Round a stop valve, a cover has to hide a tile hole up to 50 mm across and touch the wall, although the fitter may leave the valve anywhere from 0 to 1.8 mm short of it. The valve offers a rear spigot 26.6 mm across and 5 mm long, ending at a 31.5 mm shoulder; measured from the spigot's rear end, a 25 x 1 mm O-ring sits centred at 1.4 mm in a groove of 25.2 mm root diameter. The cover is pushed back by hand, must stay there by friction, and sees splashes and bathroom cleaners; 100,000 a year.

Nothing loads this cover, so 0.5 mm stainless 304 strip is enough. It is blanked, drawn, polished and plated, and its sleeve is plunged from a pilot hole, so one sheet makes both rim and guide.

The sleeve's 26.8 mm bore clears the spigot by 0.1 mm a side and leaves the O-ring 0.8 mm of room, a 20% squeeze that holds the cover in place. The front corner has a 1 mm radius, so the bore is straight for 4 mm. With the ring at 1.4 mm, the cover can slide back 2.6 mm before losing its grip, more than the 1.8 mm needed.

Outside it is 62 mm across, 6 mm past the largest hole all round. It is 5 mm deep, so with the valve fully home it just fills the space between wall and shoulder. Inside radii of 0.5 mm keep the sheet at one thickness round the corners.

The part in CadQuery (millimetres):

```python
"""Wall flange. Pushed back to the wall once the valve is tight: its sleeve keeps its grip over 2.6 mm of travel."""

import cadquery as cq

FLANGE_D, FLANGE_H, FLANGE_R = 62, 5, 1
SHEET, SLEEVE_BORE = 0.5, 26.8  # the sleeve slides on the body's O-ring

r, bore, under = FLANGE_D / 2, SLEEVE_BORE / 2, FLANGE_H - SHEET
bend = FLANGE_H - FLANGE_R  # height at which the rounded corners start

flange = (
    cq.Workplane("XZ")
    .moveTo(r, 0)
    .lineTo(r, bend)
    .tangentArcPoint((r - FLANGE_R, FLANGE_H), relative=False)
    .lineTo(bore + FLANGE_R, FLANGE_H)
    .tangentArcPoint((bore, bend), relative=False)
    .lineTo(bore, 0)
    .lineTo(bore + SHEET, 0)
    .lineTo(bore + SHEET, bend)
    .tangentArcPoint((bore + FLANGE_R, under), relative=False)
    .lineTo(r - FLANGE_R, under)
    .tangentArcPoint((r - SHEET, bend), relative=False)
    .lineTo(r - SHEET, 0)
    .close()
    .revolve(360, (0, 0, 0), (0, 1, 0))
)

result = flange
```
